- Moving contact of a lantern's switch: it stands on a lever under the floor and touches a spring inside the case.
- Lever blade: 1.5 mm brass, underside at z = 41.2 above the table, with a 4.2 mm hole. The stud is soldered in from below, after the lever is in place.
- Floor: a 13 mm hole. The stud's axis moves 4 mm to each side of the hole's centre and must not touch the edge.
- Spring: its rounded nose rests at z = 51.4 and must be lifted by 1 mm. It presses down with about 2.5 N, and its raised end slopes at 35° toward the arriving stud.
- 0.3 A at 3 V, in damp air.
- Quantity: 2,000 a year.

The nose rests at z = 51.4 and must rise 1 mm, so the top has to stand at z = 52.4. Measured from the blade's underside that makes a shank of 11.2 mm.

A small round part with a head is quickest to turn from bar. Free-cutting brass conducts and solders well, and nickel plating keeps the contact face from tarnishing.

The shank is 4 mm, with 0.1 mm round it for solder. In the floor's hole its side reaches 6 mm from the centre, which leaves 0.5 mm.

The head, 5.5 mm across and 1.5 mm thick, sits against the blade's underside. It sets the height without a gauge. The spring pushes the stud down with only 2.5 N, which the solder carries easily. A 0.3 mm chamfer round the top helps it to slide under the spring's slope.

The part in CadQuery (millimetres):

```python
"""Contact stud, contact face up. Its z = 0 is the blade's underside, 41.2 mm above the table."""

import cadquery as cq

T = 0.5
HEAVY = 1.5
WASHER = 0.8
EDGE = 0.3
PIN_HEAD_L = 1.5
FLOOR_Z = 44
BLADE_Z = FLOOR_Z - T - WASHER
STUD_D = 4
STUD_HEAD_D = 5.5
DECK_H = 10
DECK_Z = FLOOR_Z + DECK_H
NOSE_DIP = 2.6
NOSE_LIFT = 1
STUD_L = DECK_Z - NOSE_DIP + NOSE_LIFT - BLADE_Z + HEAVY
d = STUD_D
length = STUD_L
head_d = STUD_HEAD_D

pin = cq.Workplane("XY").circle(d / 2).extrude(length)
pin = pin.faces(">Z").edges().chamfer(EDGE)
pin = pin.union(cq.Workplane("XY").circle(head_d / 2).extrude(-PIN_HEAD_L))

result = pin
```
